Each wheel drive of a 2.5 kg indoor rover hangs under an acrylic deck from one bracket. Datum: the axle's centre on the gearbox's flat front face.

- Gearbox: 28 mm across, 22.5 mm long, inboard of the face. It tapers to 27.6 mm at the face, where its edge is rounded to 0.8 mm. A 9 mm nose with a 0.3 mm root fillet points outboard. M2.5 threads lie 11 mm fore and aft.
- Behind it, from 25 mm inboard, the motor is 28.8 mm across.
- Deck underside: 15.5 mm above the axle, with M3 holes 7.5 mm fore and aft, at 5.5 and 20 mm inboard. The screw heads below are 6 mm wide and 0.8 mm high.
- The tyre begins 5.5 mm outboard. Stay within 17 mm below the axle.
- Worst load: 49 N upward at the wheel, 18.5 mm outboard.
- 3,000 a year, used indoors.

Only 1.5 mm lies between deck and gearbox, so the foot is 1.2 mm sheet and leaves 0.3 mm. That thin, it has to be strong. The load bends the upright with 49 x 17.9 = 877 N mm. Across the axle holes 28 - 9.6 - 2 x 2.9 = 12.6 mm of width remains, with a modulus of 3.0 mm³. The stress is 290 MPa, which S355 carries and soft aluminium wouldn't.

The blank is laser-cut, bent once at a 1.2 mm inside radius and zinc plated.

The 9.6 mm centre hole clears the fillet at the nose's root, so the gearbox seats flat. The foot stops 24.5 mm inboard, 0.5 mm short of the wider motor. Below the axle the upright is a half round of 14 mm radius, which adds nothing below the gearbox's own outline.

The part in CadQuery (millimetres):

```python
"""Motor bracket. Its origin is the middle of the face that the gearbox bears on; the foot lies toward +y."""

import cadquery as cq

AXLE_DROP = 15.5  # from the underside of the base deck
SIDES = (1, -1)
M25_HOLE = 2.9
M3_HOLE = 3.4
POST_X = 63
BOLT_X = 48.5
BOLT_Y = 7.5
MOTOR_X = 46
GEARBOX_L = 22.5
PILOT_D = 9
ROOT_FILLET = 0.3
MOUNT_R = 11
MOUNT_SCREWS = [(s * MOUNT_R, 0) for s in SIDES]
BRACKET_T, BRACKET_W, BRACKET_BEND_R, BRACKET_CORNER, BRACKET_END_X = 1.2, 28, 1.2, 2, 44
BRACKET_PILOT_D = PILOT_D + 2 * ROOT_FILLET

inside = AXLE_DROP - BRACKET_T
reach = MOTOR_X + GEARBOX_L - BRACKET_END_X

angle = (
    cq.Workplane("YZ")
    .polyline([(0, 0), (inside, 0), (inside, -reach), (AXLE_DROP, -reach), (AXLE_DROP, BRACKET_T), (0, BRACKET_T)])
    .close()
    .extrude(BRACKET_W / 2, both=True)
    .edges(cq.selectors.NearestToPointSelector((0, inside, 0)))
    .fillet(BRACKET_BEND_R)
    .edges(cq.selectors.NearestToPointSelector((0, AXLE_DROP, BRACKET_T)))
    .fillet(BRACKET_BEND_R + BRACKET_T)
    .edges("|Y")
    .edges("<Z")
    .fillet(BRACKET_CORNER)
)
round_end = (
    cq.Workplane("XY")
    .moveTo(-BRACKET_W / 2, 0)
    .threePointArc((0, -BRACKET_W / 2), (BRACKET_W / 2, 0))
    .close()
    .extrude(BRACKET_T)
)
bracket = (
    angle.union(round_end)
    .copyWorkplane(cq.Workplane("XY", origin=(0, 0, BRACKET_T)))
    .hole(BRACKET_PILOT_D)
    .copyWorkplane(cq.Workplane("XY", origin=(0, 0, BRACKET_T)))
    .pushPoints(MOUNT_SCREWS)
    .hole(M25_HOLE)
    .copyWorkplane(cq.Workplane("XZ", origin=(0, AXLE_DROP, 0)))
    .pushPoints([(s * BOLT_Y, x - MOTOR_X - GEARBOX_L) for s in SIDES for x in (BOLT_X, POST_X)])
    .circle(M3_HOLE / 2)
    .cutBlind(BRACKET_T)
)

result = bracket
```
